- Lies between a metal back plate and the wearer's shoulder blades, and goes on under the shoulder straps.
- Datum: centre line of the plate, level with the inner face of its flats, at the lowest pair of screws.
- Plate: a channel 20 deep and about 60 wide runs down the middle, open toward the wearer, with a flat on each side. Its wings fold 27° toward the wearer, along lines from 104 out and 10 down to 46 out and 107 up, and another 16° above height 128.
- M4 screws at (±73, 0), (±58, 47) and (±99, 142). Their tee nuts have 5.5 mm barrels, 5 long, and round 14 mm flanges, 1 thick, without prongs.
- Soft cushions will be bonded over the nuts.
- Outer face of the straps, with the pad under them: over the shoulders 242 up at 140 out and 175 forward, falling 8° outward. On the chest 275 forward.
- Straps: 38 mm webbing, 1.5 thick, over each shoulder, joined by a side strap between heights 95 and 145. Each is looped round a bar in the plate's wing, 114 out and 174 up, and lies double between plate and pad there.
- Up to about 250 N presses on the shoulder blades in use. Sweat.
- 60 wanted a year.

Two jobs meet here: holding six nuts firmly, and keeping narrow webbing off the shoulders. One sheet of firm, cloth-faced foam does both, and in one piece it has no seam on top of the shoulder.

It is 8 mm thick. A nut takes up 6 mm, so it sinks in completely, under the cushion: its flange is wider than the hole, and squeezes the foam beneath it from 8 to 5 as the screw draws it in. The nut holes are 6 mm, an easy fit for the barrels. That alone would let a round nut turn with its screw, so the flanges are glued to the foam before the cushions go on.

The outline follows the plate's wings and runs on as two arms, nearly 100 mm wide over the shoulders, where the strap is only 38. On the chest they taper to 77 mm and end at height 130, at the side strap's seam.

I cut it flat. The foam bends to the plate's folds and over the shoulders by itself, so no mould is needed at this volume. It is glued to the plate as well as screwed, but only below height 128: above that it stands 1.5 off the plate, and the strap must slide round its bar. Doubled, the strap is 3 thick, so it presses 1.5 into the foam there and drags a little when it is adjusted.

CAD program (FreeCAD, mm):

```python
"""Back pad. x across, y toward the wearer, z up. The brief's datum is at (0, 25, 355)."""

import FreeCAD as App
import Part
from FreeCAD import Vector
from math import acos, ceil, cos, degrees, atan2, radians, sin, tan

SIDES = (1, -1)  # right, left
Y, Z = Vector(0, 1, 0), Vector(0, 0, 1)
FRAME_T = 3
PLATE_T = 2
CHANNEL_DEPTH = 20  # of the channel down the plate's middle
WING_CREASE, WING_FOLD = ((104, 345), (46, 462)), 27
TOP_CREASE, TOP_FOLD = 483, 16
WING_SCREWS = ((73, 355), (58, 402), (99, 497))
STRAP_SLOT_AT = (114, 529)  # middle of the bar between the slots
WEB_T = 1.5
FOAM_T = 8
SHOULDER_TOP, SHOULDER_SLOPE, CHEST_Y = (140, 200, 597), 8, 300


def outline(points):
    """A face through corners (x, y, radius)."""
    corners = []
    for before, here, after in zip([points[-1], *points], points, [*points[1:], points[0]]):
        p, a, b = (Vector(q[0], q[1], 0) for q in (here, before, after))
        a, b = (a - p).normalize(), (b - p).normalize()
        r, half = here[2], a.getAngle(b) / 2
        if r:
            middle = p + (a + b).normalize() * (r / sin(half) - r)
            corners.append([p + a * (r / tan(half)), middle, p + b * (r / tan(half))])
        else:
            corners.append([p])
    edges = []
    for here, after in zip(corners, [*corners[1:], corners[0]]):
        if len(here) == 3:
            edges.append(Part.Arc(*here).toShape())
        if (after[0] - here[-1]).Length > 1e-6:
            edges.append(Part.makeLine(here[-1], after[0]))
    return Part.Face(Part.Wire(edges))


def both_sides(half):
    """The right half of an outline, followed by its mirror image."""
    return [*half, *((-p[0], *p[1:]) for p in reversed(half) if abs(p[0]) > 1e-6)]


def box(x0, x1, y0, y1):
    return Part.makePlane(x1 - x0, y1 - y0, Vector(x0, y0, 0))


def disc(x, y, d):
    return Part.Face(Part.Wire(Part.makeCircle(d / 2, Vector(x, y, 0))))


def shift(x, y, z):
    return App.Placement(Vector(x, y, z), App.Rotation())


class Panel:
    """A flat stretch of a folded sheet. place carries the blank's coordinates to the piece; its underside is z = 0."""

    def __init__(self, t, place, inside):
        self.t, self.place, self.inside, self.folds = t, place, inside, []

    def flat(self, point, way=None):
        """Where a point lies on the blank, carried onto this panel along way."""
        normal = self.place.Rotation.multVec(Z)
        way = normal if way is None else way
        lift = normal.dot(point - self.place.Base) / normal.dot(way)
        return self.place.inverse().multVec(point - way * lift)

    def seen(self, x, z, r=0):
        """The corner of the blank that lies at x and z as seen from behind."""
        p = self.flat(Vector(x, 0, z), Y)
        return p.x, p.y, r

    def bend(self, start, way, angle, r):
        """Folds what lies beyond start up if the angle is positive. Gives the next panel."""
        frame = App.Placement(start, App.Rotation(Z, degrees(atan2(way.y, way.x))))
        k = 0.38 if r <= self.t else 0.43 if r <= 3 * self.t else 0.5
        allowance = radians(abs(angle)) * (r + k * self.t)
        centre = self.t + r if angle > 0 else -r
        fold = dict(frame=frame, angle=angle, allowance=allowance, centre=centre)
        fold["panel"] = Panel(self.t, self.curled(fold, allowance), frame.multVec(Vector(allowance, 0, 0)))
        self.folds.append(fold)
        return fold["panel"]

    def curled(self, fold, s):
        """The place of the blank's line that lies s into a bend."""
        frame, centre = fold["frame"], fold["centre"]
        turn = App.Placement(Vector(0, 0, centre), App.Rotation(Y, -fold["angle"] * s / fold["allowance"]))
        return self.place * frame * turn * shift(-s, 0, -centre) * frame.inverse()

    def fold(self, origin, normal, r):
        """Folds the sheet until its underside lies in the plane through origin."""
        normal = self.place.Rotation.inverted().multVec(normal)
        across = Vector(normal.x, normal.y, 0).normalize()
        reach = (self.place.inverse().multVec(origin) - self.inside).dot(normal) / across.dot(normal)
        way = across * (1 if reach > 0 else -1)
        angle = degrees(acos(normal.z)) * (-1 if reach > 0 else 1)
        setback = (r + self.t * (angle > 0)) * tan(radians(abs(angle)) / 2)
        return self.bend(self.inside + way * (abs(reach) - setback), way, angle, r)

    def solids(self, blank):
        out = []
        for fold in self.folds:
            frame, allowance = fold["frame"].toMatrix(), fold["allowance"]
            zone = blank.common(box(0, allowance, -2000, 2000).transformed(frame))
            beyond = blank.common(box(allowance, 2000, -2000, 2000).transformed(frame))
            blank = blank.cut(box(0, 2000, -2000, 2000).transformed(frame))
            for face in zone.Faces:
                out.append(self.bent(fold, face.transformed(fold["frame"].inverse().toMatrix())))
            out += fold["panel"].solids(beyond)
        return out + [face.extrude(Z * self.t).transformed(self.place.toMatrix()) for face in blank.Faces]

    def bent(self, fold, face):
        allowance = fold["allowance"]

        def section(s):
            ys = [v.Y for v in face.Vertexes if abs(v.X - s) < 1e-4]
            if len(ys) < 2:
                line = Part.makeLine(Vector(s, -2000, 0), Vector(s, 2000, 0))
                ys = [v.Y for v in face.common(line).Vertexes]
            low, high = min(ys), max(ys)
            place = self.curled(fold, s) * fold["frame"]
            corners = [(low, 0), (high, 0), (high, self.t), (low, self.t), (low, 0)]
            return Part.makePolygon([place.multVec(Vector(s, y, z)) for y, z in corners])

        steps = max(4, ceil(abs(fold["angle"]) / 10), ceil(allowance / 8))
        return Part.makeLoft([section(allowance * i / steps) for i in range(steps + 1)], True, False, False, 8)


def folded(base, blank):
    """The sheet as folded."""
    solids = base.solids(blank)
    return solids[0].multiFuse(solids[1:]).removeSplitter()


def rear_panel(t, y, z=250):
    # the blank's x runs along -x, its y along z
    return Panel(t, App.Placement(Vector(0, y, 0), App.Rotation(Vector(0, 1, 1), 180)), Vector(0, z, 0))


WING_Y = FRAME_T + CHANNEL_DEPTH  # the rear face of the plate's flats


def wing_planes(side, inward=0):
    """Origin and inward normal of a wing's side facet and top facet, this far inside its outer face."""
    low, high = (Vector(x, WING_Y, z) for x, z in WING_CREASE)
    first = App.Rotation(high - low, WING_FOLD).multVec(Y)
    corner = Vector(high.x, WING_Y - first.z / first.y * (TOP_CREASE - high.z), TOP_CREASE)
    second = App.Rotation(first.cross(Z), -TOP_FOLD).multVec(first)
    flip = lambda v: Vector(side * v.x, v.y, v.z)
    return (flip(high + first * inward), flip(first)), (flip(corner + second * inward), flip(second))


def wing(flange, side, r, inward=0, top_inward=0):
    first, second = wing_planes(side, inward)[0], wing_planes(side, top_inward)[1]
    facet = flange.fold(*first, r)
    facet.inside = facet.flat(Vector(side * 100, 0, 430), Y)
    return facet, facet.fold(*second, r)


def inner_point(x, z, origin, normal):
    """The point on the plate's inner face in front of the one at x and z on its outer face."""
    y = origin.y - (normal.x * (x - origin.x) + normal.z * (z - origin.z)) / normal.y
    return Vector(x, y, z) + normal * PLATE_T


def strap_bar(side):
    """The middle of the bar between a wing's slots, on its inner face."""
    x, z = STRAP_SLOT_AT
    return inner_point(side * x, z, *wing_planes(side)[1])


def wing_screws(side):
    """Where the screws that hold the back pad leave a wing's inner face."""
    planes = [(Vector(0, WING_Y, 0), Y)] * 2 + [wing_planes(side)[1]]
    return [inner_point(side * x, z, *plane) for (x, z), plane in zip(WING_SCREWS, planes)]


PAD_Y = WING_Y + PLATE_T


def shoulder_planes(side, inward=0):
    """The strap's outer face over the shoulder and down the chest, or planes this far inside it: origin and inward normal."""
    down = Vector(-side * sin(radians(SHOULDER_SLOPE)), 0, -cos(radians(SHOULDER_SLOPE)))
    over = Vector(side * SHOULDER_TOP[0], *SHOULDER_TOP[1:]) + down * inward
    return (over, down), (Vector(0, CHEST_Y - inward, 0), Vector(0, -1, 0))


SHOULDER_R, CHEST_R = 40, 75


def back_pad():
    """Firm cloth-faced foam in front of the wings, running on over both shoulders. Its nuts are sunk in it, under the cushions."""
    base, panels = rear_panel(FOAM_T, PAD_Y, 400), {}
    for side in SIDES:
        facet, top = wing(base, side, FOAM_T, PLATE_T, PLATE_T + WEB_T)
        top.inside = top.flat(strap_bar(side))
        over, chest = shoulder_planes(side, WEB_T)
        shoulder = top.fold(*over, SHOULDER_R - FOAM_T)
        panels[side] = facet, top, shoulder, shoulder.fold(*chest, CHEST_R - FOAM_T)
    facet, top, shoulder, chest = panels[1]

    def above(x, y):
        p = shoulder.flat(Vector(x, y, 0), Z)
        return p.x, p.y, 0

    half = [base.seen(97, 329, 8), base.seen(102, 340), facet.seen(140, 474), top.seen(166, 530), above(182, 170), above(178, 215),
            chest.seen(168, 505), chest.seen(166, 485, 12), chest.seen(89, 485, 12), chest.seen(88, 505), above(84, 215), above(82, 170),
            top.seen(64, 545), top.seen(56, 510), base.seen(36, 465), base.seen(0, 452, 30)]
    blank = outline(both_sides(half))
    for side in SIDES:
        for panel, seat in zip((base, base, panels[side][1]), wing_screws(side)):
            x, y, _ = panel.seen(seat.x, seat.z)
            blank = blank.cut(disc(x, y, 6))
    return base, blank


result = folded(*back_pad())
Part.show(result)
```
